A label printer's door is a folded steel sheet, 1.2 mm thick, covering the right side and part of the top. Its front end is open. Design the front piece that closes it and swings with it; 100 a year, with no money for moulds.

Measure from the outer right face, the top face and the door sheet's front edge. The door is 158 mm wide at the top and 297 mm high. M3 studs, 8 mm long, point inward 7.6 mm behind the front edge: two on top, 40 and 120 mm from the right face, and two on the side, 46 and 196 mm below the top. The label mechanism sticks out forward between 24.5 and 158 mm from the right face, from 165 mm below the top down to the bottom. Above that, up to 113 mm below the top, it stays within 17 mm of the edge. Its lever stands further right, 13.7 to 26 mm from the right face and 134 to 197 mm below the top, and comes up to 15.5 mm in front of the edge. A peg on the lever reaches to 7 mm from the right face, but stays within 6 mm of the edge. Air tubes run 35 mm in front of the edge. The piece should come off without special tools and look finished.

No mould money, a hollow shape and only 100 a year point to sintered nylon, dyed dark. Printing also gives me the faceted front without extra cost.

The body is a 3 mm shell that continues the door's outline forward by 17 to 27 mm, clear of the air tubes. Below 159 mm from the top it is cut away for the label mechanism. Only a 24 mm leg remains at the right, so the corner of the door stays covered. It is hollow like the rest, which leaves the mechanism's lever and its peg at least 2 mm of room.

Studs that point inward in two directions would normally block assembly. I put 2.5 mm tabs under the door's edge and give the side tab slots that are 8 mm longer than they are wide. The bezel is hooked on to the side studs while low, then lifted until the top studs enter their round holes. Four M3 nuts hold it. The tabs reach 16 mm behind the seam, so they also line the two surfaces up.

CAD program (CadQuery, mm):

```python
"""Door bezel. The outer right face is x = 0, with the piece toward -x; the top face is z = 306; the door sheet's front edge is y = 18.4, and y runs to the rear."""

import cadquery as cq

CLEAR = {3: 3.4, 4: 4.5, 5: 5.5, 6: 6.6, 8: 9}
PRINTER_TOP = 306
SKIRT_Z = 9
FRONT_SEAM = 18
SEAM = 0.4
SKIN_T = 1.2
SHELL_T = 3
HINGE_X = -158
TAB_T, TAB_LONG, TAB_LIFT, DOOR_STUDS_X, DOOR_STUDS_Z, TAB_Z = 2.5, 16, 8, (-120, -40), (110, 260), 90
FRONT_ROWS = [(SKIRT_Z, 0, 7, 7), (24, -2, 11, 7), (44, -2, 7, 6), (147, -3, 7, 5), (156, -5, 8, 5), (170, -9, 24, 5), (276, -2, 5, 5), (PRINTER_TOP, 1, 4, 5)]
MOUTH_X, MOUTH_Z = -24, 147


def block(xs, ys, zs):
    return cq.Workplane("XY", origin=(xs[0], ys[0], zs[0])).box(xs[1] - xs[0], ys[1] - ys[0], zs[1] - zs[0], centered=False)


def front_body(inner, wall=0):
    """A faceted front moulding from the printer's corner at x = 0 to x = inner; with wall, the room inside it."""
    over = 1 if wall else 0
    edge, far, back = -wall, inner - over, FRONT_SEAM + over
    cuts = []
    for z, face, facet, behind in FRONT_ROWS:
        if z == PRINTER_TOP:
            z -= wall
        elif z == SKIRT_Z:
            z -= over
        points = [(far, face + wall, z), (-facet - wall / 2, face + wall, z), (edge, behind + wall / 2, z), (edge, back, z), (far, back, z)]
        cuts.append(cq.Wire.makePolygon([cq.Vector(*p) for p in points], close=True))
    return cq.Workplane(obj=cq.Solid.makeLoft(cuts, True))


def door_tabs(seam):
    """Tabs that lie under the door's edge at y = seam: hooked on its side studs, then lifted onto its top studs."""
    ys, under, stud = (seam - 6, seam + TAB_LONG), PRINTER_TOP - SKIN_T, seam + TAB_LONG / 2
    top = block((DOOR_STUDS_X[0] - 20, DOOR_STUDS_X[1] + 20), ys, (under - TAB_T, under))
    side = block((-SKIN_T - TAB_T, -SKIN_T), ys, (TAB_Z, DOOR_STUDS_Z[1] + 20))
    holes = (
        cq.Workplane("XY", origin=(0, 0, under - TAB_T))
        .pushPoints([(x, stud) for x in DOOR_STUDS_X])
        .circle(CLEAR[3] / 2)
        .extrude(TAB_T)
    )
    slots = (
        cq.Workplane("YZ", origin=(-SKIN_T - TAB_T, 0, 0))
        .pushPoints([(stud, z + TAB_LIFT / 2) for z in DOOR_STUDS_Z])
        .slot2D(TAB_LIFT + CLEAR[3], CLEAR[3], 90)
        .extrude(TAB_T)
    )
    return top.cut(holes), side.cut(slots)


mouth = block((HINGE_X, MOUTH_X), (-FRONT_SEAM, FRONT_SEAM), (0, MOUTH_Z)).edges(">X and >Z").fillet(2)
top_tab, side_tab = door_tabs(FRONT_SEAM)

bezel = (
    front_body(HINGE_X + SEAM)
    .cut(front_body(HINGE_X + SEAM, SHELL_T))
    .cut(mouth)
    .union(top_tab)
    .union(side_tab)
)

result = bezel
```
